Hand holes in the side of a robot's cast aluminium forearm let fitters reach the cables, and this part closes one. The hole is about 167 × 81 mm at its mouth, with rounded ends. Round it lies a milled pad of about 257 × 165 mm, with corners of 58 mm radius, 154 mm from the forearm's axis. The forearm moves fast past stacked goods, so nothing should catch. There is no load but knocks, dust and spray. A robot has three holes to close like this, which makes 360 covers a year; they come off only for service.

A flat plate is enough. Laser cutting needs no tooling for 360 a year, and 5052 aluminium bears damp and adds little to a moving arm.

The plate is 256 × 164 mm with 58 mm corners, which follows the pad's edge, so that hardly anything stands over. It overlaps the hole by 40 mm or more all round.

It is 5 mm thick. That resists knocks and takes the full head of a countersunk M5 screw, which is about 3 mm deep. Four screws stand at ±92 and ±58 mm from the middle, on the pad's solid metal, and their flush heads leave nothing to catch.

The cover lies metal to metal on the pad. Whether that keeps out spray is still to be tested.

CAD program (CadQuery, mm):

```python
"""Oblong cover."""

import cadquery as cq

SIDES = (-1, 1)  # of the plate's middle, along x and along y
CLEARANCE = {3: 3.4, 4: 4.5, 5: 5.5, 6: 6.6, 8: 9, 10: 11, 12: 13.5, 16: 17.5, 20: 22}

PAD_SIZE = (256, 164, 58)
PAD_COVER_T = 5
PAD_SCREWS = [(a * 92, b * 58) for a in SIDES for b in SIDES]

length, width, radius = PAD_SIZE

cover = (
    cq.Workplane("XY")
    .box(length, width, PAD_COVER_T, centered=(True, True, False))
    .edges("|Z")
    .fillet(radius)
    .faces(">Z")
    .workplane(origin=(0, 0, PAD_COVER_T))
    .pushPoints(PAD_SCREWS)
    .cskHole(CLEARANCE[5], 11.2, 90)
)

result = cover
```
